- A gripper's beam hangs on this part in a clevis and is tilted on it by a few degrees, once, to set the gripper level.
- Datum: outer face of one clevis side. The other side's outer face is 112 mm away; each side is 15 mm thick, with a 25 mm reamed hole.
- Beam: 80 mm square tube, wall 5 mm, with 25 mm reamed holes, between the sides.
- The far end is closed by a washer 55 mm across and 5 mm thick, held by an M10 × 25 screw.
- Load: up to 8 kN downward, from drum, gripper and the two levelling screws.
- It must come out from one side for service.
- 30 a year.

The pin turns only while the gripper is being levelled, so it needs strength and a close fit but no bearing. In double shear each section takes 4,000 N. The weaker one, with the thread in it, has about 410 mm² and sees 10 MPa. The thin beam walls are pressed harder: at 25 mm diameter they see 8,000 / (2 × 5 × 25) = 32 MPa.

I turn it from C45, with a shank of 24.95 mm for the reamed holes. A head of 55 mm diameter and 5 mm thickness is made in one piece with it, so only the far end needs a fastener and the pin draws out toward its head.

The shank is 110 mm long, 2 mm shorter than the clevis is wide, so that the washer closes on the clevis side and not on the pin's end, and takes out the end play. The clevis is welded and can come out 1 mm narrower: a shank only 0.4 mm short would then stand 0.6 mm proud, the washer would close on it, and the end play would stay. At 110 mm the pin's end still lies 1 mm inside. Behind its 1 mm chamfer, 12 mm of shank bear in the far side, at 4,000 / (12 × 25) = 13 MPa. An M10 thread, 23 mm deep, takes the screw: 20 mm of it pass the washer, and 18 mm sit in the thread. Blackening keeps the fit.

The model, in build123d:

```python
"""Levelling pin."""

from functools import cache
from build123d import *

G18, G12 = 9.73, 20.96  # pipe threads G1/8 and G1/2
LEVEL_PIN_SHORT = 2  # the welded clevis can come out 1 narrower, and the washer must still close on it
WASHER_D = 55
CLEVIS_Y = 41
CLEVIS_T = 15
LEVEL_PIN_D = 25
PITCH = {5: 0.8, 6: 1, 8: 1.25, 10: 1.5, 12: 1.75, 16: 2, 20: 2.5, 24: 3, G18: 0.907, G12: 1.814}
X, Y, Z = Vector(1, 0, 0), Vector(0, 1, 0), Vector(0, 0, 1)
DOWN = (Align.CENTER, Align.CENTER, Align.MAX)


def facing(point, axis, side=None):
    """A place whose z points along the axis."""
    return Location(Plane(point, side or (Y if abs(axis.X) > 0.9 else X), axis))


def drill(d, depth, points, axis=Z):
    """Holes into a face that looks along the axis."""
    with Locations(*[facing(p, axis) for p in points]):
        Cylinder(d / 2, depth, align=DOWN, mode=Mode.SUBTRACT)


def tap_drill(d):
    return round((d - PITCH[d]) * 4) / 4 if d > 14 else round(d - PITCH[d], 1)


def tap(d, depth, points, axis=Z):
    """Blind tapped holes; the core hole goes three pitches deeper."""
    drill(d, depth, points, axis)
    drill(tap_drill(d), depth + 3 * PITCH[d], points, axis)


def half_section(start, outside, inside=(), lead=1):
    """Half of a turned piece from z = start; outside and inside are runs of (diameter, z at its end). Free corners get a lead-in, grooves stay square."""

    def wall(runs, sign):
        points, low = [], start
        for k, (d, high) in enumerate(runs):
            for z, beyond, way in ((low, runs[:k][::-1], 1), (high, runs[k + 1 :], -1)):
                free = d and all(sign * (d - other) > 0 for other, _ in beyond)
                size = min(lead, 0.2 * abs(d - beyond[0][0]) if beyond else lead, 0.4 * (high - low))
                points += [(d / 2 - sign * size, z), (d / 2, z + way * size)][::way] if free else [(d / 2, z)]
            low = high
        return points

    with BuildSketch(Plane.XZ) as section:
        Polygon(*wall(outside, 1), *wall(inside or [(0, outside[-1][1])], -1)[::-1], align=None)
    return section.sketch


@cache
def make_levelling_pin():
    end = 2 * (CLEVIS_Y + CLEVIS_T) - LEVEL_PIN_SHORT
    with BuildPart() as pin:
        revolve(half_section(-5, [(WASHER_D, 0), (LEVEL_PIN_D - 0.05, end)]), axis=Axis.Z)
        tap(10, 23, [(0, 0, end)])
    return pin.part


result = make_levelling_pin()
```
